Four M3 screws clamp a carbon propeller to its drive. Their heads would dig into the hub, so something must spread the load. Quantity: 240 a year, four on each aircraft.

The datum is the propeller's axis and the hub's outer face. The hub is 38 mm across and 12 mm thick, with a 10 mm bore and four 3.2 mm holes on a 20 mm circle. A pilot fills the bore only to half its depth. The screws are M3 x 45 with 5.5 mm heads, tightened to about 1 kN each. Behind the hub they pass a 23 mm spacer and enter threads 7.5 mm deep, where they need at least 6 mm.

The propeller turns at up to 6,300 rpm in rain, so the part must be balanced by its shape.

Under bare screw heads the hub would see about 1,000 N / 15.7 mm² = 64 MPa. A disc 30 mm across brings 4 kN down to about 7 MPa, and still lies within the 38 mm hub.

The screw length limits the thickness. After hub and spacer, 10 mm of screw is left. A 3 mm disc puts 7 mm in the thread: more than the 6 mm needed, and short of its bottom at 7.5.

A flat round disc with four equal holes is balanced as it stands. It is cut by laser from 3 mm 6061 sheet, tumbled to take off the edges, and anodised against rain. The holes are 3.4 mm, and the heads stay about 2 mm inside the rim. There is no centre hole, since the pilot ends inside the hub; the disc closes the bore.

The part in CadQuery (millimetres):

```python
"""Propeller cap."""

import cadquery as cq

PROP_PCD = 20
SPACER = (27, 23)
CAP_T = 3
PROP_HOLE = 3.4


result = (
    cq.Workplane("XY")
    .circle(SPACER[0] / 2 + 1.5)
    .polarArray(PROP_PCD / 2, 45, 360, 4)
    .circle(PROP_HOLE / 2)
    .extrude(CAP_T)
)
```
